Where a robot's cable conduit crosses from its turning column to the swinging arm, a bracket must hold the conduit's clamp clear of the column. The column has a flat pad with two M8 threads, 36 mm apart on a level line. The clamp stands upright on a level face 82 mm below those threads; the conduit's axis runs along the column, 174 mm out from the pad, and the clamp's two M8 screws pass down 45 mm to either side of it, with nuts beneath. Conduit and leads weigh about 8 kg here and pull with up to 300 N when the arm moves fast; the maker needs 400 brackets a year.

The pull acts 174 mm from the pad: 300 N × 174 mm = 52 N m, and it reverses at every stroke. A single L from 7.94 mm mild steel plate, 70 mm wide, carries it with one bend and no weld that could crack.

At the line of the two screws, the 9 mm holes leave 52 mm of width. The stress there is 52,200 / (52 × 7.94² / 6) = 96 MPa. In 4.76 mm sheet it would be 266 MPa, above the yield of S235.

The upright ends 20 mm above the screws and drops 90 mm below them. The arm reaches 235 mm out, which leaves 16 mm beyond the outer clamp screw's centre.

The blank is laser-cut with all four holes and folded once. It is small enough to tumble, which breaks its edges before powder coating.

The model, in build123d:

```python
"""Conduit bracket. Its origin lies on the pad, midway between the two threads; Y is up and Z points out from the pad.
BRACKET_FOOT and RIGHT_CLAMP are given in the column's own frame, where Z is up."""

import math
from collections import namedtuple
from build123d import *

Screws = namedtuple("Screws", "plane spots d length")  # the heads bear on the plane
Sheet = namedtuple("Sheet", "plane t corners holes flanges", defaults=((),))  # corners: (x, y, radius); holes: (x, y, d), or a list of corners
Flange = namedtuple("Flange", "start end angle corners holes flanges", defaults=((), ()))  # it leaves to the left of start to end


def facing(normal, x_dir):
    return lambda x=0, y=0, z=0: Plane((x, y, z), x_dir, normal)


UP = facing((0, 0, 1), (1, 0, 0))
RIGHT = facing((0, -1, 0), (1, 0, 0))
CLEAR = {3: 3.4, 4: 4.5, 5: 5.5, 6: 6.6, 8: 9, 10: 11, 12: 13.5, 16: 17.5, 24: 26}
BEND_R = 1.5  # thicknesses
BRUSHED = 0.3
CLAMP_SPOTS = ((0, -45), (0, 45))
BRACKET_T = 7.94
BRACKET_FOOT = RIGHT(-335, -166, 520)
BRACKET_DROP, BRACKET_OUT, BRACKET_W = 90, 235, 70
BRACKET_SCREWS = Screws(BRACKET_FOOT.offset(BRACKET_T), ((-18, 0), (18, 0)), 8, 20)
RIGHT_CLAMP = UP(BRACKET_FOOT.origin.X, -340, BRACKET_FOOT.origin.Z - BRACKET_DROP + BRACKET_T)


def setback(t):
    """From the outside of a square bend to where the sheet is flat."""
    return t * (1 + BEND_R)


def tab(length, height, r=6):
    return (0, 0), (length, 0), (length, height, r), (0, height, r)


def holes_for(plane, screws, *size):
    """The screws' holes in a sheet that lies on the plane; they clear the screws if no size is given."""
    spots = [plane.to_local_coords(place.position) for place in places(*screws)]
    return [(p.X, p.Y, *(size or [CLEAR[screws.d]])) for p in spots]


def bracket_sheet():
    s, half = setback(BRACKET_T), BRACKET_W / 2
    low = s - BRACKET_DROP
    arm = Flange((half, low), (-half, low), 90, tab(BRACKET_W, BRACKET_OUT - s),
        [(half, BRACKET_FOOT.origin.Y - RIGHT_CLAMP.origin.Y + y - s, CLEAR[8]) for _, y in CLAMP_SPOTS])
    return Sheet(BRACKET_FOOT, BRACKET_T, ((-half, low), (half, low), (half, 20, 6), (-half, 20, 6)), holes_for(BRACKET_FOOT, BRACKET_SCREWS), [arm])


def places(plane, spots, *_):
    return [plane.location * Pos(*spot) for spot in spots]


def rounded_outline(corners):
    with BuildSketch() as sketch:
        Polygon(*[c[:2] for c in corners], align=None)
        for x, y, r in (c for c in corners if len(c) > 2 and c[2]):
            fillet(sketch.vertices().sort_by_distance((x, y))[0], r)
    return sketch.sketch


def sheet_face(corners, holes):
    with BuildSketch() as sketch:
        add(rounded_outline(corners))
        for hole in holes:
            if isinstance(hole, list):
                add(rounded_outline(hole), mode=Mode.SUBTRACT)
            else:
                with Locations(hole[:2]):
                    Circle(hole[2] / 2, mode=Mode.SUBTRACT)
    return sketch.sketch


def hinge_of(flange):
    return Pos(*flange.start) * Rot(0, 0, math.degrees(math.atan2(flange.end[1] - flange.start[1], flange.end[0] - flange.start[0])))


def bend_axis(place, flange, t):
    return place * hinge_of(flange) * Pos(0, 0, setback(t) if flange.angle > 0 else -BEND_R * t)


def folded_place(place, flange, t):
    axis = bend_axis(place, flange, t)
    return axis * Rot(flange.angle, 0, 0) * axis.inverse() * place * hinge_of(flange)


def flat_part(face, t, brushed):
    with BuildPart() as flat:
        extrude(sheet_face(face.corners, face.holes), t, dir=(0, 0, 1))
        if brushed:
            chamfer([edge for skin in flat.faces().filter_by(Axis.Z) for edge in skin.outer_wire().edges()], BRUSHED)
    return flat.part


def bend_section(length, t, brushed):
    with BuildSketch(Plane.XZ) as section:
        Rectangle(length, t, align=Align.MIN)
        if brushed:
            chamfer(section.vertices(), BRUSHED)
    return section.sketch


def fold(face, place, t, brushed):
    """Adds a flat face, then each of its flanges with its bend."""
    add(flat_part(face, t, brushed).moved(place))
    for flange in face.flanges:
        section, bend = bend_section(math.dist(flange.start, flange.end), t, brushed), Plane(bend_axis(place, flange, t))
        start, end = place * hinge_of(flange), folded_place(place, flange, t)
        revolve(section.moved(start), Axis(bend.origin, bend.x_dir * flange.angle), abs(flange.angle))
        if brushed:  # the skins run on unbroken into the bend
            extrude(section.moved(start), BRUSHED, dir=-Plane(start).y_dir)
            extrude(section.moved(end), BRUSHED, dir=Plane(end).y_dir)
        fold(flange, end, t, brushed)


sheet = bracket_sheet()
brushed = False

with BuildPart() as part:
    fold(sheet, Pos(), sheet.t, brushed)

result = part.part
```
